In a sumo robot, a soft lithium pack stands between sharp steel edges and soldered pins. It needs a cover. Datum: on the floor plate, below the pack's middle; x forward, y left, z up.

- Pack: 14 (x) x 48 (y) x 23 high, on a 14.5 x 48.5 mat 1 thick. Two foam pads on top, 2 thick, are to be squeezed by 0.5.
- Leads leave the pack's -y end near the top, at x -3.6 to 3.5.
- A deck at z 20 to 21 has an opening 17.5 x 54.
- A circuit board's underside lies at z 29, with pins 1.3 long below it. It has posts only at its front, so this part also carries its rear, on lines free of pins at y -14.2 and 15.
- The floor, 2 thick, has slots 6.8 x 2 at x 8.05, y ±15.
- It lifts off without tools once the board is removed.
- 1,000 a year.

A cover round a lithium cell should not feed a fire, so it is PC-ABS of V0 grade, injection moulded and open at the foot.

The foot is 17.1 x 51.2 with 1 mm walls. With 0.5 degrees of draft it has narrowed to 16.8 at the deck, which leaves 0.4 mm in front and behind in the opening. Inside, the pack still has 0.3 mm on each side at its top.

The roof is 1.2 thick and its underside lies at z 25.5, which squeezes the pads by 0.5. Two ribs, 1 thick, rise from it to z 29 on the pin-free lines and carry the board. The board in turn keeps the hood down, so it needs no screws.

Two tabs, 6 wide and 1.8 long, drop into the floor's slots and stay within its thickness. The leads leave through a gap in the -y end, 8 wide at its top. It is open at the foot and its sides lean 3 degrees, so the mould's core forms it without a slide.

The part in CadQuery (millimetres):

```python
"""Battery hood. Origin: the middle of its foot."""

from math import radians, tan
import cadquery as cq

RIGHT, LEFT = -1, 1
SIDES = (RIGHT, LEFT)
WHEEL_D = 33
AXLE_Z = WHEEL_D / 2
MOTOR_D = 15
STANDOFF_L = 20
PLATE_TOP = AXLE_Z - MOTOR_D / 2
UPPER_T = 1
POST_L = 8
UPPER_Z = PLATE_TOP + STANDOFF_L
UPPER_TOP = UPPER_Z + UPPER_T
BATTERY_L = 48
BATTERY_H = 23
BATTERY_R = 3.5
MAT_T = 1
PAD_T = 2
PAD_SQUEEZE = 0.5
HOOD_SIZE, HOOD_WALL, HOOD_ROOF, HOOD_DRAFT, HOOD_EDGE_R = (17.1, 51.2), 1, 1.2, 0.5, 1.5  # at its foot
HOOD_H = MAT_T + BATTERY_H + PAD_T - PAD_SQUEEZE + HOOD_ROOF
HOOD_RIB_YS = (-14.2, 15)  # two ribs carry the board's rear, between its rows of pins
HOOD_TAB_W = 6
HOOD_TAB_H = 1.8
HOOD_TAB_Y = 15
HOOD_TAB_X = (HOOD_SIZE[0] - HOOD_WALL) / 2
HOOD_GAP_W, HOOD_GAP_LEAN = 8, 3  # the leads leave through a gap in the right end
BOARD_Z = UPPER_TOP + POST_L


def make_hood_room():
    """The room for the pack under the hood."""
    outline = cq.Sketch().rect(*(size - 2 * HOOD_WALL for size in HOOD_SIZE)).vertices().fillet(BATTERY_R)
    return (
        cq.Workplane("XY")
        .placeSketch(outline)
        .extrude(HOOD_H - HOOD_ROOF, taper=HOOD_DRAFT)
        .faces(">Z")
        .edges()
        .fillet(HOOD_EDGE_R - HOOD_WALL)
    )


def make_hood_gap():
    """The way of the leads through the hood's right end; its sides lean for the mould's shut-offs."""
    height = HOOD_H - HOOD_ROOF - HOOD_WALL
    spread = 2 * height * tan(radians(HOOD_GAP_LEAN))
    return (
        cq.Workplane("XY")
        .center(0, -BATTERY_L / 2)
        .rect(HOOD_GAP_W + spread, BATTERY_R * 2 + spread)
        .extrude(height, taper=HOOD_GAP_LEAN)
    )


hood = (
    cq.Workplane("XY")
    .placeSketch(cq.Sketch().rect(*HOOD_SIZE).vertices().fillet(BATTERY_R + HOOD_WALL))
    .extrude(HOOD_H, taper=HOOD_DRAFT)
    .faces(">Z")
    .edges()
    .fillet(HOOD_EDGE_R)
    .cut(make_hood_room())
    .cut(make_hood_gap())
)

rib_outlines = (
    cq.Sketch()
    .push([(0, y) for y in HOOD_RIB_YS])
    .rect(HOOD_SIZE[0] - 2 * HOOD_WALL, HOOD_WALL)
    .reset()
    .vertices()
    .fillet(HOOD_WALL / 4)
)
ribs = (
    cq.Workplane("XY")
    .workplane(offset=HOOD_H - HOOD_WALL / 2)
    .placeSketch(rib_outlines)
    .extrude(BOARD_Z - PLATE_TOP - HOOD_H + HOOD_WALL / 2, taper=2 * HOOD_DRAFT)
)

tabs = (
    cq.Workplane("XY")
    .pushPoints([(HOOD_TAB_X, side * HOOD_TAB_Y) for side in SIDES])
    .rect(HOOD_WALL, HOOD_TAB_W)
    .extrude(-HOOD_TAB_H, taper=HOOD_GAP_LEAN)
)

result = hood.union(ribs).union(tabs)
```
